This is the main steering arm supplied with a model servo, 60,000 a year. It must drive a pushrod on either side of the shaft, with throws from 10 to 18 mm, and a third rod at right angles with a throw of 10 to 15 mm. Rod ends are 1.7 mm wire or 2.4 mm screws.

The shaft has the standard spline of 25 teeth, 5.9 mm across and 3.3 mm long, with an M3 thread in its end. The retaining screw is 5 mm long under a 6 mm head. With z = 0 at the shaft's end, the housing's collar lies at z = −4 and must not be touched.

The shaft delivers 0.71 N m at stall, so a rod can pull 71 N at 10 mm or 39 N at 18 mm. Users take the arm off and turn it to a new tooth by hand. There must be no play on the spline.

Stall forces of 39 to 71 N and a fine spline call for a stiff plastic that fills small teeth, so I mould the arm in PA6 with 30% glass.

The plate is 1.8 mm thick and nearly 12 mm wide at the hub. With 39 N at 18 mm it bends there at about 39 x 13.6 / 42 = 13 MPa, so it has plenty in hand.

The long arms have holes at 10, 14 and 18 mm, and the short one at 10.5 and 14.5 mm. Wire ends use the 1.8 mm holes and screws the 2.5 mm ones.

The hub is 8.8 mm across and lifts the plate clear of the housing. Its socket is 3.1 mm deep, 0.2 mm less than the spline, so the arm seats on the shaft's end. It is moulded 0.015 mm smaller than the spline: a push fit by hand, without play. The screw's head sits in a 6.2 mm recess with a raised rim.

The model, in CadQuery:

```python
"""T horn. z = 0 is the open end of its hub, and the shaft's end seats at z = 3.1."""

from math import acos, cos, pi, radians, sin, tan
import cadquery as cq


class Gear:
    def __init__(self, module, teeth, shift, thin=0, angle=20):
        self.module = module
        self.teeth = teeth
        self.shift = shift
        self.thin = thin
        self.angle = angle


SPLINE = Gear(0.22, 25, 0, 0.02, 30)
HORN_HEIGHT, HORN_THICK, HORN_HUB, HORN_SOCKET = 5.5, 1.8, 8.8, 3.1
HORN_GRIP = 0.015  # the socket is so much smaller than the spline, a push fit without play
HORN_RIM, HORN_RIM_HEIGHT, HORN_RECESS, HORN_RECESS_DEPTH, HORN_BORE = 7.8, 0.4, 6.2, 1.1, 3.1
HORN_RING, HORN_TICKS, LINE_WIDTH, LINE_DEPTH = 5.2, 8, 0.4, 0.2
HORN_HOLE, HORN_BIG_HOLE = 1.8, 2.5
T_HOLES, T_REACH, T_WIDTH, T_TIP_WIDTH, T_TIP = (10, 14, 18), 21.4, 11.8, 10.8, 3.8
T_SHORT_HOLES, T_SHORT_REACH, T_SHORT_WIDTH = (10.5, 14.5), 17.7, 11.8


def polar(r, angle):
    return r * cos(angle), r * sin(angle)


def tip_d(gear):
    return gear.module * (gear.teeth + 2 + 2 * gear.shift)


def root_d(gear):
    return gear.module * (gear.teeth - 2.5 + 2 * gear.shift)


def half_tooth(gear, r):
    """Half the angle that a tooth fills at radius r."""
    pressure, pitch_r = radians(gear.angle), gear.module * gear.teeth / 2
    thick = gear.module * (pi / 2 + 2 * gear.shift * tan(pressure)) - gear.thin
    roll = acos(min(1, pitch_r * cos(pressure) / r))
    return thick / (2 * pitch_r) + tan(pressure) - pressure - tan(roll) + roll


def teeth(gear, scale=1):
    """An involute outline with one tooth on +X."""
    root, tip = root_d(gear) / 2, tip_d(gear) / 2
    flank, step = (root, (root + tip) / 2, tip), 2 * pi / gear.teeth
    outline = cq.Workplane("XY")
    for k in range(gear.teeth):
        rise, fall = (
            [polar(scale * r, k * step + side * half_tooth(gear, r)) for r in flank]
            for side in (-1, 1)
        )
        outline = outline.lineTo(*rise[0]) if k else outline.moveTo(*rise[0])
        outline = (
            outline.threePointArc(rise[1], rise[2])
            .lineTo(*fall[2])
            .threePointArc(fall[1], fall[0])
        )
    return outline.close()


def section(points):
    """A half section (radius, height) revolved about Z."""
    return cq.Workplane("XZ").polyline(points).close().revolve(360, (0, 0, 0), (0, 1, 0))


def funnel(d, size):
    """The lead-in at the mouth of a bore."""
    return cq.Workplane(obj=cq.Solid.makeCone(d / 2 + size, d / 2 - size, 2 * size))


def horn(arms, rings):
    """A plate on a splined hub, with a rim round the screw's recess and engraved circles."""
    top, plate, crest = HORN_HEIGHT, HORN_HEIGHT - HORN_THICK, HORN_HEIGHT + HORN_RIM_HEIGHT
    rim, recess = HORN_RIM / 2, HORN_RECESS / 2
    hub = cq.Workplane("XY", origin=(0, 0, plate)).circle(HORN_HUB / 2).extrude(-plate, taper=1)
    body = (
        arms.union(hub)
        .union(section([(recess, top), (rim + 0.1, top), (rim - 0.1, crest), (recess, crest)]))
        .cut(section([
            (0, top - HORN_RECESS_DEPTH),
            (recess, top - HORN_RECESS_DEPTH),
            (recess + 0.05, top),
            (recess + 0.3, crest),
            (0, crest),
        ]))
        .cut(teeth(SPLINE, 1 - HORN_GRIP / tip_d(SPLINE)).extrude(HORN_SOCKET))
        .cut(funnel(tip_d(SPLINE) - 0.6, 0.5))
        .cut(cq.Workplane("XY").circle(HORN_BORE / 2).extrude(top))
    )
    for r in rings:
        body = body.cut(section([
            (r, top - LINE_DEPTH),
            (r + LINE_WIDTH / 2, top),
            (r - LINE_WIDTH / 2, top),
        ]))
    ticks = (
        cq.Workplane("XY", origin=(0, 0, top - LINE_DEPTH / 2))
        .polarArray((rim + 0.2 + HORN_RING) / 2, 0, 360, HORN_TICKS)
        .rect(HORN_RING - rim - 0.2, LINE_WIDTH / 2)
        .extrude(LINE_DEPTH)
    )
    return body.cut(ticks)


root, tip, short = T_WIDTH / 2, T_TIP_WIDTH / 2, T_SHORT_WIDTH / 2
arms = (
    cq.Workplane("XY", origin=(0, 0, HORN_HEIGHT - HORN_THICK))
    .moveTo(tip, T_TIP - T_REACH)
    .threePointArc((root, 0), (tip, T_REACH - T_TIP))
    .threePointArc((0, T_REACH), (-tip, T_REACH - T_TIP))
    .lineTo(-root, short)
    .lineTo(short - T_SHORT_REACH, short)
    .threePointArc((-T_SHORT_REACH, 0), (short - T_SHORT_REACH, -short))
    .lineTo(-root, -short)
    .lineTo(-tip, T_TIP - T_REACH)
    .threePointArc((0, -T_REACH), (tip, T_TIP - T_REACH))
    .close()
    .extrude(HORN_THICK)
    .edges("|Z")
    .filter(lambda e: e.Center().x > -root - 0.01)
    .fillet(1)
    .faces(">Z")
    .edges()
    .chamfer(0.2)
    .faces(">Z")
    .workplane(origin=(0, 0, 0))
    .pushPoints([(0, side * r) for r in T_HOLES[::2] for side in (-1, 1)] + [(-T_SHORT_HOLES[1], 0)])
    .hole(HORN_HOLE)
    .pushPoints([(0, -T_HOLES[1]), (0, T_HOLES[1]), (-T_SHORT_HOLES[0], 0)])
    .hole(HORN_BIG_HOLE)
)

result = horn(arms, [HORN_RING])
```
